Design the lid plate of a glass vacuum chamber. It carries a live sputter head and its cooling. Datum: centre of the plate; hinge at +x.

Underside: rests on a gasket 170 across over a glass tube of 165, wall 6. An insulating sleeve of just under 38 passes the middle; its flange seals from below with an O-ring of 44 bore, 2 cord. A shield hangs on four M3 on an 88 circle.

Top: heat sink, four M3 on a 64 square; hinge block, two M5 at x 70, y ±17.5, needing 8 of thread; fan bracket, two M4 at x -74, y ±32; hood keepers, M3 at x 32.5 and 39.5, y ±41.5; earth screws M4 at (47, ±33) and (73, 32); cable anchor M3 at (50, -15).

Air presses with 0.1 MPa. Base pressure 0.00001 mbar. 150 a year.

Strength hardly matters here. A plate 15 mm thick, held at 80 mm radius under 0.1 MPa, sees about 1.24 × 0.1 × (80/15)² = 3.5 MPa, and perhaps twice that at the hole. The threads set the thickness: the hinge's M5 holes are drilled 11.9 mm deep, and 3 mm must stay closed below them. Every thread is blind, so no screw can let outside air in. The shield's four lie in the vacuum and take vented screws, or the air shut in below them would seep out slowly.

The plate is a 6061-T6 disc, turned to 175 mm. That covers the gasket with 2.5 mm all round, and the gasket face and central seal face come from the lathe. Holes and threads follow on the mill.

The middle hole is 38 mm. Round it a groove 1.5 mm deep squeezes the 2 mm O-ring by a quarter when the flange meets the lid. The heat sink's holes lie at 45 degrees to the shield's, so threads from the two sides never meet. The aluminium stays bare, for vacuum and for earthing.

The model, in build123d:

```python
"""Lid. The origin lies in the middle of its underside, with z up."""

import math
from build123d import *

UP = (0, 0, 1)
DOWN = (0, 0, -1)
REAR = (1, 0, 0)
LEFT = (0, 1, 0)
ON, UNDER = (Align.CENTER, Align.CENTER, Align.MIN), (Align.CENTER, Align.CENTER, Align.MAX)
BOTH, HALVES = (1, -1), (Rot(0, 0, 0), Rot(0, 0, 180))
PITCH = {3: 0.5, 4: 0.7, 5: 0.8, 8: 1.25}
SQUEEZED, GROOVE_WIDTH = 0.75, 1.45  # depth and width of an O-ring's groove, in cords
EDGE = 0.5  # the usual chamfer of turned pieces


def spot(x, y, z, way=UP):
    """A place whose z axis looks that way."""
    return Location(Plane((x, y, z), x_dir=LEFT if way[0] else REAR, z_dir=way))


def polar(radius, angle):
    return radius * math.cos(math.radians(angle)), radius * math.sin(math.radians(angle))


def circle_of(d, count, z, start=0, way=UP):
    return [spot(*polar(d / 2, start + 360 * k / count), z, way) for k in range(count)]


def corners(x, y, z=0, way=UP):
    return [spot(i * x / 2, j * y / 2, z, way) for i in BOTH for j in BOTH]


def out(places, by):
    """The same places, shifted along their own z."""
    return [place * Pos(0, 0, by) for place in places]


LID_D = 175
LID_T = 15
SHIELD_CIRCLE = 88
SHIELD_SCREWS = circle_of(SHIELD_CIRCLE, 4, 0, 0, DOWN)
SLEEVE_D = 38
HEAD_RING = (44, 2)
SINK_SCREWS = corners(64, 64)
BRACKET_SCREWS = [spot(-74, j * 32, 0) for j in BOTH]
LID_EARTH, LID_RETURN = [spot(47, j * 33, 0) for j in BOTH]  # the protective earth, and the return of the high voltage
LID_SCREEN = spot(73, 32, 0)  # earths the screen of the high-voltage lead
LID_BONDS = [LID_EARTH, LID_RETURN, LID_SCREEN]
ANCHOR_REACH, LID_ANCHOR = 11, spot(50, -4, 0) * HALVES[1]
LID_ANCHOR_SCREW = LID_ANCHOR * Pos(0, ANCHOR_REACH)
CREST_X = 70
FLOAT_THREAD = 8
BLOCK_SCREWS = [spot(CREST_X, j * 17.5, 0) for j in BOTH]
HOOD_TAB_X = (18.5, 28)
KEEPERS = [Pos(HOOD_TAB_X[1] + 1, j * 41.5) for j in BOTH]
KEEPER_L = 14
KEEPER_H = 6
KEEPER_SCREWS = [spot(KEEPER_L / 2 + i * 3.5, 0, KEEPER_H) for i in BOTH]
LID_THREADS = {"shield": (SHIELD_SCREWS, 3, 6), "sink": (out(SINK_SCREWS, LID_T), 3, 8), "earth": (out(LID_BONDS, LID_T), 4, 8),
               "keepers": (out([keeper * place for keeper in KEEPERS for place in KEEPER_SCREWS], LID_T - KEEPER_H), 3, 8), "anchor": (out([LID_ANCHOR_SCREW], LID_T), 3, 8),
               "bracket": (out(BRACKET_SCREWS, LID_T), 4, 8), "hinge": (out(BLOCK_SCREWS, LID_T), 5, FLOAT_THREAD + 1.5)}


def drill(places, d, depth):
    with Locations(*places):
        Cylinder(d / 2, depth, align=UNDER, mode=Mode.SUBTRACT)


def tap(places, d, depth):
    """Blind threads, drilled three pitches deeper."""
    drill(places, d, depth)
    drill(places, d - PITCH[d], depth + 3 * PITCH[d])


def ring_groove(place, ring):
    """The groove of a face seal, which squeezes its O-ring by a quarter when the faces meet."""
    bore, cord = ring
    with BuildSketch(Plane(place)) as groove:
        Circle(bore / 2 + GROOVE_WIDTH * cord)
        Circle(bore / 2, mode=Mode.SUBTRACT)
    extrude(groove.sketch, -SQUEEZED * cord, mode=Mode.SUBTRACT)


with BuildPart() as lid:
    Cylinder(LID_D / 2, LID_T, align=ON)
    Hole(SLEEVE_D / 2)
    chamfer(lid.edges().filter_by(GeomType.CIRCLE), EDGE)
    ring_groove(spot(0, 0, 0, DOWN), HEAD_RING)
    for threads in LID_THREADS.values():
        tap(*threads)

result = lid.part
```
